- Needed: 40,000 a year, two for each toy car, one on either side.
- Job: hold one end of the free-running front axle, and form the car's flank beside the battery holder.
- Measured from the axle's centre, x forward:
  - the axle is 2 mm steel, turns at up to 700 rpm and presses with up to 0.7 N;
  - the deck offers a tab 10 x 2 mm, 2 mm long, centred over the axle at 2.5 to 4.5 mm height, and is open from x -20.5 to 20.5;
  - the battery holder stands 2.5 mm inboard of the deck's edge, from x -30 to 28, with cells up to 21 mm high;
  - the tyre starts 4.5 mm outboard of that edge.
- Cells must lift out from above, so stay below 25 mm.
- Fitted by a child's hand, without glue; used indoors.

The plate is thin, flat and lightly loaded, so 2 mm plywood from the laser suits it. The axle turns in a plain 2.2 mm hole: 0.7 N over 2 x 2 mm is only 0.18 MPa.

A 9.9 mm slot grips the deck's 10 mm tab. Below deck level a skirt, 40.6 mm long, fits the opening with 0.2 mm free at each end. Above it the plate runs on to x -25.5 and 26, so that both ends sit on the deck and hold it upright.

The crest is a jagged racer's flank. Its highest point is 21 mm above the axle, level with the cells, so fingers can still reach them from above. A triangular window lightens the flank and leaves at least 3.5 mm of wood around it.

CAD program (build123d, mm):

```python
"""Front plate."""

from build123d import *

PLY = 2
GRIP = 0.1  # a slot is this much shorter than its tab, and as wide as the sheet; a trial cut sets both for each batch
SLIDE = 0.2  # play where plates only pass each other
TAB = 10  # length of the deck's tab, along x
WHEELBASE = 75
TYRE_R = 19.5
AXLE_Z = TYRE_R
AXLE_HOLE = 2.2
DECK_Z = AXLE_Z + 2.5
DECK_TOP = DECK_Z + PLY
FRONT_WELL = (WHEELBASE - 20.5, WHEELBASE + 20.5)
SEAT = DECK_TOP - AXLE_Z  # the ends of a side plate lie on the deck
SKIRT, SKIRT_CORNER = 4.5, 3.5  # below the axle
FRONT_CREST = [(26, SEAT), (26, 11), (3, 20), (0, 16.5), (-11.5, 21), (-25.5, 20), (-25.5, SEAT)]
FRONT_WINDOW = [(-14.5, 16), (-14.5, 8), (9, 8)]


def outline(points):
    """A polygon through the points, where they lie and in either sense."""
    area = sum(a[0] * b[1] - b[0] * a[1] for a, b in zip(points, points[1:] + points[:1]))
    return Face(Wire.make_polygon(points if area > 0 else points[::-1]))


def skirt(rear, front):
    """The part of a side plate that hangs in the wheel well and carries the axle."""
    rear, front, knee = rear + SLIDE, front - SLIDE, SKIRT_CORNER - SKIRT
    return [(rear, SEAT), (rear, knee), (rear + SKIRT_CORNER, -SKIRT), (front - SKIRT_CORNER, -SKIRT), (front, knee), (front, SEAT)]


with BuildPart() as plate:
    with BuildSketch():
        add(outline(FRONT_CREST + skirt(FRONT_WELL[0] - WHEELBASE, FRONT_WELL[1] - WHEELBASE)))
        add(outline(FRONT_WINDOW), mode=Mode.SUBTRACT)
        with Locations((0, SEAT - PLY / 2)):
            Rectangle(TAB - GRIP, PLY, mode=Mode.SUBTRACT)
        Circle(AXLE_HOLE / 2, mode=Mode.SUBTRACT)
    extrude(amount=PLY)

result = plate.part
```
